We need the front plate of a non-rotating air cylinder. It holds the rod's guide against 0.2 N m and draws off what the rod carries out. The datum is its rear face on the rod axis.

The guide has a hexagonal flange, 18.03 ±0.01 mm across flats and 2.8 mm thick, with 4 mm corner radii. Its front face must lie 3 mm in. Behind the flange, the guide's 14.46 mm barrel sits in a 14.5 mm bore of the plate behind, and so centres the front plate on the axis. The rod is a hexagon of 8.95 mm, 10 mm over its corners. A 3 mm dowel enters 3 mm at (-14.5, 0) and sets the angle. M3 x 16 cap screws at (12.75, -12.75) and (-12.75, 12.75) must reach 11.5 mm behind the datum. M5 cap screws pass through the other diagonal, with heads 8.5 mm wide and 5 mm high. A moving head 40 mm across comes within 1.5 mm of the front face, so nothing may stand proud.

Suction of -60 kPa arrives by an M5 fitting with 4 mm of thread, on the +X side. It must not pull grease out of the guide. The plate behind is 36 mm square. Yearly need: 600.

The angle of the guide is what counts here, so its seat and the dowel's hole are machined in one set-up. The plate is 6061, 10 mm thick, and anodised.

The seat is 18 ±0.01 mm across flats and 3 mm deep, which gives a press of 0.01 to 0.05 mm. Its 3.5 mm corners admit a 6 mm cutter and are sharper than the flange's, so only the flats press. The dowel's hole is 3.02 mm. At 14.5 mm from the axis, 0.2 N m loads the pin with 14 N.

In front of the seat is a 13 mm chamber, closed by a 1 mm lip with a 10.5 mm hole. The gap round the rod is about 17 mm². The suction port ends in a 1.2 mm orifice of 1.1 mm², which takes nearly the whole pressure drop, so the guide feels little of it.

All four counterbores are 5.5 mm deep. That sinks the M5 heads by 0.5 mm, sets the M3 screws' reach, and leaves 4.5 mm of metal under the heads.

CAD program (build123d, mm):

```python
"""Guide housing."""

from math import radians, tan
from build123d import *

M3, M5, M6 = 3, 5, 6
PITCH = {M3: 0.5, M5: 0.8, M6: 1.0}
TAP_RUN_OUT = 1.75  # pitches of core hole under a blind thread
DRILL_POINT = 140
THREAD_MOUTH = 0.3
M3_CLEAR, M5_CLEAR = 3.4, 5.5
EDGE_BREAK = 0.2
LEAD_IN = 0.3
DOWEL_D, DOWEL_LENGTH = 3, 14  # ISO 2338 m6
SQUARE = 36
OVER_CORNERS = 47
HOLE_SQUARE = 25.5
THROUGH_CORNERS = [(s * HOLE_SQUARE / 2, s * HOLE_SQUARE / 2) for s in (1, -1)]  # the host's two M5 x 75 bolts, put in before the head
SCREW_CORNERS = [(x, -y) for x, y in THROUGH_CORNERS]  # the cover screws
DOWEL_AT = (-14.5, 0)  # one pin clocks cover and housing on the body
DOWEL_SLIP = DOWEL_D + 0.02
DOWEL_PILOT = DOWEL_D - 0.2
DOWEL_ROOM, REAMER_ROOM = 0.5, 1  # over the pin's end, and of pilot hole under a reamed one
FITTING_THREAD, TAP_LEAD = 4, 2  # M5 fittings have up to 4 mm of thread, and a bottoming tap 2 pitches of lead
PORT_THREAD = FITTING_THREAD + TAP_LEAD * PITCH[M5]
MOUNT_BORE = 9
DOWEL_SUNK = 6
COVER_THICK = 5
ROD_HOLE = 10.5
HOUSING_THICK = 10
RELIEF_PORT = 4.5  # M5 x 0.8, from the rear face
RELIEF_ORIFICE = 1.2  # takes the whole drop of the suction, so that the guide keeps its grease
CHAMBER_D, HOUSING_LIP = 13, 1  # in front of the guide, and open to the air round the rod
SEAT_FLATS, SEAT_CORNER, SEAT_DEPTH = 18, 3.5, 3  # hexagonal seat of the guide's flange
SCREW_BORE = 6  # for the M3 cover screws; the M5 bolts' counterbore is MOUNT_BORE
SCREW_BORE_DEPTH = 5.5  # sinks an M5 cap head clear of the retracted head
DOWEL_IN_HOUSING = DOWEL_LENGTH - DOWEL_SUNK - COVER_THICK + DOWEL_ROOM
DOWN = (Align.CENTER, Align.CENTER, Align.MAX)


def point_length(d):
    return d / 2 / tan(radians(DRILL_POINT / 2))


def core_depth(d, thread):
    return thread + TAP_RUN_OUT * PITCH[d]


def half_section(*points):
    """A closed outline of (radius, z), to be revolved about Z."""
    with BuildSketch(Plane.XZ) as section:
        with BuildLine():
            Polyline(*points, close=True)
        make_face()
    return section.sketch


def drilled_hole(d, depth):
    """The room of a blind hole, from z = 0 down, with the drill's point."""
    with BuildPart() as hole:
        revolve(half_section((0, 0), (d / 2, 0), (d / 2, -depth), (0, -depth - point_length(d))), Axis.Z)
    return hole.part


def dowel_hole(d, depth):
    """The room of a blind reamed hole for the dowel, from z = 0 down."""
    with BuildPart() as hole:
        add(drilled_hole(DOWEL_PILOT, depth + REAMER_ROOM))
        Cylinder(d / 2, depth, align=DOWN)
        Cone(d / 2, d / 2 + LEAD_IN, LEAD_IN, align=DOWN)
    return hole.part


def port(orifice):
    """The room of an M5 port, from z = 0 down: a flat floor, and an orifice on to the axis."""
    with BuildPart() as hole:
        Cylinder((M5 - PITCH[M5]) / 2, core_depth(M5, PORT_THREAD), align=DOWN)
        Cylinder(M5 / 2, PORT_THREAD, align=DOWN)
        Cone(M5 / 2, M5 / 2 + THREAD_MOUTH, THREAD_MOUTH, align=DOWN)
        Cylinder(orifice / 2, SQUARE / 2, align=DOWN)
    return hole.part


def port_plane(z):
    return Plane((SQUARE / 2, 0, z), z_dir=(1, 0, 0))


def outline():
    """The square with trimmed corners that body, cover and housing share."""
    with BuildSketch() as square:
        Rectangle(SQUARE, SQUARE)
        Circle(OVER_CORNERS / 2, mode=Mode.INTERSECT)
    return square.sketch


def hexagon(flats, z=0, corners=None):
    """A hexagon with a flat toward +X; `corners` trims it to that diameter."""
    with BuildSketch(Plane.XY.offset(z)) as section:
        RegularPolygon(flats / 2, 6, major_radius=False, rotation=30)
        if corners:
            Circle(corners / 2, mode=Mode.INTERSECT)
    return section.sketch


def rounded_hexagon(flats, corner, z=0):
    with BuildSketch(Plane.XY.offset(z)) as section:
        add(hexagon(flats))
        fillet(section.vertices(), corner)
    return section.sketch


with BuildPart() as housing:
    extrude(outline(), HOUSING_THICK)
    chamfer(housing.faces().filter_by(Axis.Z).edges(), EDGE_BREAK)
    extrude(rounded_hexagon(SEAT_FLATS, SEAT_CORNER), SEAT_DEPTH, mode=Mode.SUBTRACT)
    chamfer(housing.faces().sort_by(Axis.Z)[0].inner_wires().edges(), LEAD_IN)
    with Locations(Plane((0, 0, 0), z_dir=(0, 0, -1))):
        CounterBoreHole(ROD_HOLE / 2, CHAMBER_D / 2, HOUSING_THICK - HOUSING_LIP)
    with Locations(Plane(DOWEL_AT, z_dir=(0, 0, -1))):
        add(dowel_hole(DOWEL_SLIP, DOWEL_IN_HOUSING), mode=Mode.SUBTRACT)
    with Locations((0, 0, HOUSING_THICK)):
        with Locations(*THROUGH_CORNERS):
            CounterBoreHole(M5_CLEAR / 2, MOUNT_BORE / 2, SCREW_BORE_DEPTH)
        with Locations(*SCREW_CORNERS):
            CounterBoreHole(M3_CLEAR / 2, SCREW_BORE / 2, SCREW_BORE_DEPTH)
    with Locations(port_plane(RELIEF_PORT)):
        add(port(RELIEF_ORIFICE), mode=Mode.SUBTRACT)

result = housing.part
```
